A small brushed motor lies between two upright plywood plates in a toy car and drives a worm gear. This part holds the motor's brush end.

Measured from the motor's axis:

- The end cap has a boss 10 mm in diameter and 2.3 mm long, with a flat 4 mm above the axis.
- The upright plates' inner faces are 20.3 mm apart, the axis midway. Each plate is 2.5 mm thick and has a slot 2.7 mm wide and 8.2 mm high, centred on the axis.
- The deck's underside is 9.5 mm above the axis. Two motor leads pass below, their tops 8.7 mm under it.
- Stall torque on the motor's body is 2.2 mN·m.
- The motor may neither turn nor shift in height, since the worm's mesh depends on it.

A child pushes it together by hand, without glue. We need 60,000 a year.

The motor must be held in turn and in height by a push fit alone, so the hole copies the boss, flat included, and is 0.06 mm tight: 9.94 mm across, with the flat 3.97 mm from the axis. The flat takes the torque. At its edge, 3 mm from the middle, 2.2 mN·m is only 0.7 N.

The plate is laser-cut from 2.5 mm plywood. That suits the 2.7 mm slots and covers the full 2.3 mm of the boss.

Its body is 20.3 mm wide, so it also spaces the upright plates. At 16 mm high it clears the leads by 0.7 mm and the deck by 1.5 mm, and leaves 3 mm of wood under the boss.

A tab on each side stands out 2 mm. The tabs are 8.26 mm high in 8.2 mm slots: tight in height, where the mesh needs it, and free in thickness. Chamfers of 0.4 mm start them in the slots.

The part in CadQuery (millimetres):

```python
"""Front motor plate. Grips the boss of the motor's end cap, whose flat takes the torque"""

import cadquery as cq

PLY = 2.5  # basswood model plywood
TAB, TAB_HIGH, TAB_PLAY, TAB_CHAMFER = 8, 2, 0.2, 0.4
WOOD_GRIP = 0.06
OUTER_Y, INNER_Y = 34, 11.2
DRIVE_BAY = OUTER_Y - INNER_Y - PLY
CAP_BOSS_D = 10
CAP_BOSS_FLAT = 4
MOTOR_PLATE_H = 16


def motor_plate_outline():
    """The tabs are tight in the height of their slots, so that the worm keeps its distance from the axle."""
    return (
        cq.Sketch()
        .rect(DRIVE_BAY + 2 * TAB_HIGH, TAB + TAB_PLAY + WOOD_GRIP)
        .vertices()
        .chamfer(TAB_CHAMFER)
        .reset()
        .rect(DRIVE_BAY, MOTOR_PLATE_H)
        .clean()
    )


def cap_boss_outline(grip=0):
    return (
        cq.Sketch()
        .circle((CAP_BOSS_D - grip) / 2)
        .push([(0, CAP_BOSS_FLAT - grip / 2 + CAP_BOSS_D / 2)])
        .rect(CAP_BOSS_D, CAP_BOSS_D, mode="s")
        .reset()
    )


boss = cq.Workplane("XY").placeSketch(cap_boss_outline(WOOD_GRIP)).extrude(PLY)
plate = cq.Workplane("XY").placeSketch(motor_plate_outline()).extrude(PLY).cut(boss)

result = plate
```
